This is the wheel-side half of a toy gearbox. Datum: output axis at the joint face, x towards the motor, z outward, in mm. The other half brings 1.9 pegs, 2.5 long, at (23.7, ±8.3) and 2.2 tapping screws at (−8.3, ±8.3). Gears reach 9.35 from the output axis, 8 from the gear pin, and z 8. The output shaft leaves through this half with a 5.46 journal, at 200 rpm and up to 22 N; the wheel's hub starts at z 10.9.

A loose 2 mm steel gear pin at x 11.9 ends at z 10. The motor, 20 in diameter and 15 over its flats, has its face at x 26.2 and a 6 mm front boss. A 0.8 thick strap with 6 mm eyes pulls it in from behind, gripping at x 30. M3 screws pass at (20, ±8.75), and a bracket from x 14 to 26 bears on the face at z 9.4. Dry use; 4,000 a year.

A thin box full of bores and seats, 4,000 times a year, is an injection moulding. ABS holds its size and takes tapping screws. Walls are about 1.3 mm, with 1.5 degrees of draft outside and 1 degree inside.

The shaft runs straight in the plastic. A collar 8 mm across lengthens the bore to 2.1 mm, so 22 N gives 22/(5.46 × 2.1) = 1.9 MPa, and it stops 0.7 mm short of the hub. The pin's end sits in a blind cap 3.8 mm across, which keeps the pin from working out and just clears the bracket.

Corner bosses hold 1.65 mm screw pilots and the M3 holes. A neck grips the first 10.8 mm of the motor. On its flat side a hook with a 0.5 mm lip holds the strap; a window through the wall under the lip lets the mould's core form it without a slide. A small lug with a 2 mm hole stands at the nose.

CAD program (CadQuery, mm):

```python
"""Outer case."""

import math
import cadquery as cq

CASE_NOSE, CASE_END, CASE_H, CASE_T = 11.5, 26, 23.1, 18.8
CASE_R, CASE_EDGE, CASE_WALL, CASE_DRAFT, PIN_DRAFT = 4, 0.8, 1.3, 1.5, 0.6
NECK_D, NECK_T, NECK_END = 22.5, 17.4, 37
LUG, LUG_T, LUG_HOLE = (5, 5), 2.6, 2
HOOK_X, HOOK, HOOK_H = 30, (4.5, 5), 1.8
HOOK_LIP, HOOK_WINDOW, SHUT_OFF = 0.5, 1.2, 4  # the lip reaches over the strap; a blade of the core forms it through a window
FIX_X, FIX_PITCH, FIX_D, FIX_BOSS = 20, 17.5, 3.2, 2.7  # TT gear motor fixing
CASE_SCREW_AT = 8.3
CASE_PILOT = 1.65
CASE_SCREW_BOSS = 1.95
PEG_AT = (23.7, 8.3)
PEG_D = 1.9
BEARING_OD, COLLAR_H = 8, 0.8
PIN_D = 2
PIN_L = 18
PIN_FOOT = -8
PIN_CAP = 3.8
PIN_PLAY, PIN_END_PLAY, JOURNAL_PLAY = 0.12, 0.5, 0.15  # greased; the pin is shut in between the two halves
RUN = 0.2  # by which the window is wider than the hook
FLOAT = 0.1  # play of the motor in its seats, and of the strap under the hook's lip
STRAP_T = 0.8
MODULE = 0.5
PINION = 12
WHEEL = 36
PIN_X = MODULE * (PINION + WHEEL) / 2 - 0.1  # set close, since the teeth push their bearings' play apart
NECK_JOURNAL_D = 5.46
MOTOR_FACE = 26.2
CAN_D = 20
CAN_FLATS = 15
FRONT_BOSS = (6, 1.6)
FLOOR_Z = CASE_T / 2 - CASE_WALL
PIN_ROOM = PIN_FOOT + PIN_L + PIN_END_PLAY
SIDES = (-1, 1)


def flatted(diameter, flats):
    """A circle with two flats, which face y."""
    return cq.Sketch().circle(diameter / 2).rect(2 * diameter, flats, mode="i")


def along_motor(section, start, end, height):
    """The upper half of a section round the motor's axis, from start to end, with draft on both ends."""
    room = (
        cq.Workplane("XY", origin=((start + end) / 2, 0, 0))
        .rect(end - start, 2 * CASE_H)
        .extrude(height, taper=1)
    )
    return cq.Workplane("YZ", origin=(start, 0, 0)).placeSketch(section).extrude(end - start).intersect(room)


def cored_holes(points, diameter, depth):
    """The room of core pins, from z = 0 up: that diameter at their tips, and wider at their roots by the draft."""
    root = diameter / 2 + depth * math.tan(math.radians(PIN_DRAFT))
    return cq.Workplane("XY").pushPoints(points).circle(root).extrude(depth, taper=PIN_DRAFT)


def hook_blade():
    """The room of the core's blade that rises through the neck's wall and forms the underside of the hook's lip."""
    depth = 2 * CASE_WALL
    spread = 2 * depth * math.tan(math.radians(SHUT_OFF))
    return (
        cq.Workplane("XY", origin=(HOOK_X - HOOK_WINDOW / 2, 0, NECK_T / 2 + STRAP_T + FLOAT - depth))
        .rect(HOOK_WINDOW + spread, HOOK[1] + RUN + spread)
        .extrude(depth, taper=SHUT_OFF)
    )


def gear_room():
    """Room for the gears, less the four corner bosses."""
    section = (
        cq.Sketch()
        .push([((CASE_END - CASE_NOSE) / 2, 0)])
        .rect(CASE_NOSE + CASE_END - 2 * CASE_WALL, CASE_H - 2 * CASE_WALL)
        .reset()
    )
    reach = CASE_NOSE / 2
    for x, y, radius in ((-CASE_SCREW_AT, CASE_SCREW_AT, CASE_SCREW_BOSS), (FIX_X, FIX_PITCH / 2, FIX_BOSS)):
        boss = cq.Sketch().rect(2 * (reach + radius), 2 * (reach + radius)).reset().vertices().fillet(radius).reset()
        section = (
            section.push([(x + math.copysign(reach, x), s * (y + reach)) for s in SIDES])
            .face(boss, mode="s")
            .reset()
        )
    return (
        cq.Workplane("XY")
        .placeSketch(section)
        .extrude(FLOOR_Z, taper=1)
        .faces(">Z")
        .edges()
        .fillet(CASE_WALL / 4)
    )


def case_half():
    """What both halves share. The joint face is z = 0."""
    outline = (
        cq.Sketch()
        .push([((CASE_END - CASE_NOSE) / 2, 0)])
        .rect(CASE_NOSE + CASE_END, CASE_H)
        .reset()
        .vertices("<X")
        .fillet(CASE_R)
        .reset()
    )
    half = (
        cq.Workplane("XY")
        .placeSketch(outline)
        .extrude(CASE_T / 2, taper=CASE_DRAFT)
        .faces(">Z")
        .edges("not >X")
        .fillet(CASE_EDGE)
    )
    neck = along_motor(flatted(NECK_D, NECK_T), CASE_END - CASE_WALL, NECK_END, CASE_T / 2)
    # nose lug
    lug = (
        cq.Workplane("XY", origin=(-CASE_NOSE, 0, 0))
        .rect(2 * LUG[0], LUG[1])
        .extrude(LUG_T / 2)
        .edges("|Z")
        .fillet(CASE_EDGE)
        .cut(cq.Workplane("XY", origin=(-CASE_NOSE - LUG[0] / 2, 0, 0)).circle(LUG_HOLE / 2).extrude(LUG_T))
    )
    # hook for the strap, with a ramp and a lip
    hook = (
        cq.Workplane("XZ", origin=(HOOK_X, 0, NECK_T / 2))
        .polyline([(-HOOK_LIP, 0), (HOOK[0], 0), (HOOK[0] / 2, HOOK_H), (-HOOK_LIP, HOOK_H)])
        .close()
        .extrude(HOOK[1] / 2, both=True)
    )
    can = along_motor(flatted(CAN_D + FLOAT, CAN_FLATS + FLOAT), MOTOR_FACE - 0.13, NECK_END + 1, CASE_T / 2)
    # seat of the motor's front boss
    seat = (
        cq.Workplane("YZ", origin=(CASE_END, 0, 0))
        .circle((FRONT_BOSS[0] + FLOAT) / 2)
        .extrude(2 * CASE_WALL, both=True)
    )
    return (
        half.union(neck)
        .union(lug)
        .union(hook)
        .cut(hook_blade())
        .cut(gear_room())
        .cut(can)
        .cut(seat)
        .cut(cored_holes([(FIX_X, s * FIX_PITCH / 2) for s in SIDES], FIX_D, CASE_T / 2))
    )


collar = cq.Workplane("XY", origin=(0, 0, CASE_T / 2)).circle(BEARING_OD / 2).extrude(COLLAR_H)
pin_cap = cq.Workplane("XY", origin=(PIN_X, 0, CASE_T / 2)).circle(PIN_CAP / 2).extrude(PIN_ROOM + 1 - CASE_T / 2)
journal = cq.Workplane("XY").circle((NECK_JOURNAL_D + JOURNAL_PLAY) / 2).extrude(CASE_T)
pin_room = cq.Workplane("XY", origin=(PIN_X, 0, 0)).circle((PIN_D + PIN_PLAY) / 2).extrude(PIN_ROOM)

result = (
    case_half()
    .union(collar)
    .union(pin_cap)
    .cut(journal)
    .cut(pin_room)
    .cut(cored_holes([(-CASE_SCREW_AT, s * CASE_SCREW_AT) for s in SIDES], CASE_PILOT, FLOOR_Z))
    .cut(cored_holes([(PEG_AT[0], s * PEG_AT[1]) for s in SIDES], PEG_D, FLOOR_Z - CASE_WALL))
)
```
